- Track on which a row of 5 mm balls carries the moving slider of a linear axis.
- Sits in an aluminium slider 125 mm long, in a groove 9.45 H8 wide and 5 deep, open at both ends. End pieces close against the slider's end faces.
- Ball centres run 1 mm outside the groove's mouth. The opposite track's face lies 1.5 mm outside it. The balls are picked by size to a light preload.
- Balls roll in and out at both ends all the time, with the slider at up to 500 mm/s.
- Load comes from above, below and the side. The worst is 180 N from one end ball, straight into the track.
- Greased; indoors, in some dust.
- 6,000 a year.

Point contact under 180 N calls for hardened steel, so this is 100Cr6, sawn, grooved, hardened and ground. The track keeps its grinding stock until the rail is pressed in, as the press squeezes the slotted rail; both of the slider's tracks are then ground in one clamping. At 9.5 wide it presses into the 9.45 groove. At 5.5 thick it stands 0.5 proud, which leaves 1 mm to the opposite track.

The track is a gothic arch. Its two flanks, each of 2.6 mm radius, hold the ball at 45°, so one row takes load from every side. The 180 N splits into 127 N a flank, for about 1.6 GPa by estimate.

A slot 2 wide and 3.5 deep at the root stores grease and leaves 2 mm of steel below. Over the last 10 mm at each end the arch opens by 0.02 mm, and over the last 1.5 mm by 0.3, so a ball picks up its load gradually. The ends are ground flush with the slider.

The model, in CadQuery:

```python
"""Slider rail. It lies along X with its track up; Z = 0 is its face, 0.5 outside the groove's mouth."""

import math
import cadquery as cq

RAIL_W = 9.5
RAIL_T = 5.5
BALL_D = 5
BALL_PLAY = 0.015  # as drawn; the balls are picked by size to take it up
RAIL_GAP = 0.5  # from a ball's centre to either rail's face
ARCH_R = 2.6  # both flanks of the gothic arch, 0.52 of a ball
ARCH_SHIFT = (ARCH_R - BALL_D / 2 - BALL_PLAY) / math.sqrt(2)  # their centres lie across the ball's, so that it bears at 45 degrees
CROWN, CROWN_L, LEAD_IN, LEAD_IN_L = 0.02, 10, 0.3, 1.5  # the slider's tracks open toward their ends, and take up each ball gently
ROOT_D, ROOT_DEPTH = 2, 3.5  # grease channel at the track's root
SLIDER_L = 125

TRACK_MOUTH = [(0, ARCH_R + LEAD_IN), (LEAD_IN_L, ARCH_R + CROWN), (CROWN_L, ARCH_R)]
SLIDER_TRACK = [*TRACK_MOUTH, *[(SLIDER_L - x, r) for x, r in reversed(TRACK_MOUTH)]]

flank = (
    cq.Workplane("XY", origin=(0, -ARCH_SHIFT, RAIL_GAP + ARCH_SHIFT))
    .polyline([(0, 0), *SLIDER_TRACK, (SLIDER_L, 0)])
    .close()
    .revolve(360, (0, 0, 0), (1, 0, 0))
    .intersect(cq.Workplane("XY").box(SLIDER_L, RAIL_W, RAIL_W, centered=(False, False, True)))
)
root = cq.Workplane("YZ").slot2D(2 * ROOT_DEPTH, ROOT_D, 90).extrude(SLIDER_L)
rail = (
    cq.Workplane("YZ")
    .center(0, -RAIL_T / 2)
    .rect(RAIL_W, RAIL_T)
    .extrude(SLIDER_L)
    .cut(root)
    .cut(flank)
    .cut(flank.mirror("XZ"))
)

result = rail
```
